Background: a robot's welding torch is cleaned at a small station that stands out from a steel column. The bracket carries that station.

Requirements, from the level line on the column wall where the station's slope begins:
- The wall is upright and has four M8 threads, 60 and 128 mm below the line, 45 mm to each side of the middle.
- The station must lean 13° outward, toward the robot.
- Its foot is 140 mm wide, with four M8 threads in its underside. Measured down the slope from a point 4 mm in front of the line, they lie 70 and 210 mm out, 50 mm to each side.
- The station weighs 12.3 kg, centred about 180 mm from the wall. The torch may press down with 200 N at 230 mm.
- Spatter, dust and wire ends fall on it.
- Quantity: 200 a year.

Two faces at a fixed angle call for one bend, so I fold the bracket from 8 mm S235 instead of welding it. The bend sets the station's 13° lean, and nobody has to shim it on site.

The wall leg hangs down 150 mm from the corner. That leaves the wall above free for the station, which stands close to it. The shelf runs 226 mm down the slope, 16 mm past the outer screws. Both legs are 140 mm wide, like the station's foot.

The bend carries 120 N × 0.18 m plus 200 N × 0.23 m = 68 N m. With a section modulus of 140 × 8² / 6 = 1,490 mm³, that is 45 MPa, so no gusset is needed. All eight holes are plain, 9 mm, because the threads are in the neighbours. Powder coating keeps rust off.

The model, in build123d:

```python
"""Cleaner bracket, drawn on its side: from the level line on the wall, y points up and x into the wall; z runs across the width from one edge."""

import math
from build123d import *

UP, DOWN, AHEAD, BACK, LEFT, RIGHT = (0, 0, 1), (0, 0, -1), (1, 0, 0), (-1, 0, 0), (0, 1, 0), (0, -1, 0)
HANGING = (Align.CENTER, Align.CENTER, Align.MAX)


def facing(at, way=UP, across=None):
    """The place of a face at `at` that looks along `way`."""
    return Plane(at, across or (LEFT if way[0] else AHEAD), way).location


def grid(face, xs, ys=(0,)):
    return [face * Pos(x, y) for x in xs for y in ys]


def lifted(places, height):
    return [place * Pos(0, 0, height) for place in places]


def both(size):
    return -size / 2, size / 2


CLEAR = {3: 3.4, 4: 4.5, 5: 5.5, 6: 6.6, 8: 9, 10: 11, 12: 13.5, 16: 18}
TRACK_X = 2350
COLUMN_WIDTH = 620
CLEANER_TILT, CLEANER_SHEET, CLEANER_DEPTH, CLEANER_REACH, CLEANER_WALL = 13, 8, 140, 226, (TRACK_X - COLUMN_WIDTH / 2, -530, 868)
CLEANER_FOLD = [(-CLEANER_SHEET / 2, -150), (-CLEANER_SHEET / 2, 0), (-CLEANER_SHEET / 2 - CLEANER_REACH * math.cos(math.radians(CLEANER_TILT)), -CLEANER_REACH * math.sin(math.radians(CLEANER_TILT)))]
CLEANER_BRACKET_AT, CLEANER_AT = Pos(CLEANER_WALL) * facing((0, CLEANER_DEPTH / 2, 0), RIGHT), Pos(CLEANER_WALL) * Pos(-CLEANER_SHEET / 2, 0) * Rot(0, -CLEANER_TILT, 0) * Pos(-20, 0, CLEANER_SHEET / 2)
CLEANER_WALL_SCREWS, CLEANER_SCREWS = grid(Pos(CLEANER_WALL) * facing((0, 0, -94), BACK), both(90), both(68)), grid(facing((-120, 0, 0), DOWN), both(140), both(100))


def holes(places, d, depth):
    with Locations(*places):
        Cylinder(d / 2, depth, align=HANGING, mode=Mode.SUBTRACT)


def within(frame, places):
    """Places as the piece that stands at `frame` sees them."""
    return [frame.inverse() * place for place in places]


def folded(line, thickness, width):
    """Sheet bent along a middle line in XY, with an inner radius of 1.5 thicknesses, from z = 0 to `width`."""
    with BuildSketch() as edge:
        with BuildLine():
            FilletPolyline(*line, radius=2 * thickness)
        trace(line_width=thickness)
    extrude(edge.sketch, width, dir=UP)


def on_face(face, pattern):
    return [face * at for at in pattern]


with BuildPart() as bracket:
    folded(CLEANER_FOLD, CLEANER_SHEET, CLEANER_DEPTH)
    holes(within(CLEANER_BRACKET_AT, lifted(CLEANER_WALL_SCREWS + on_face(CLEANER_AT, CLEANER_SCREWS), CLEANER_SHEET)), CLEAR[8], CLEANER_SHEET)

result = bracket.part
```
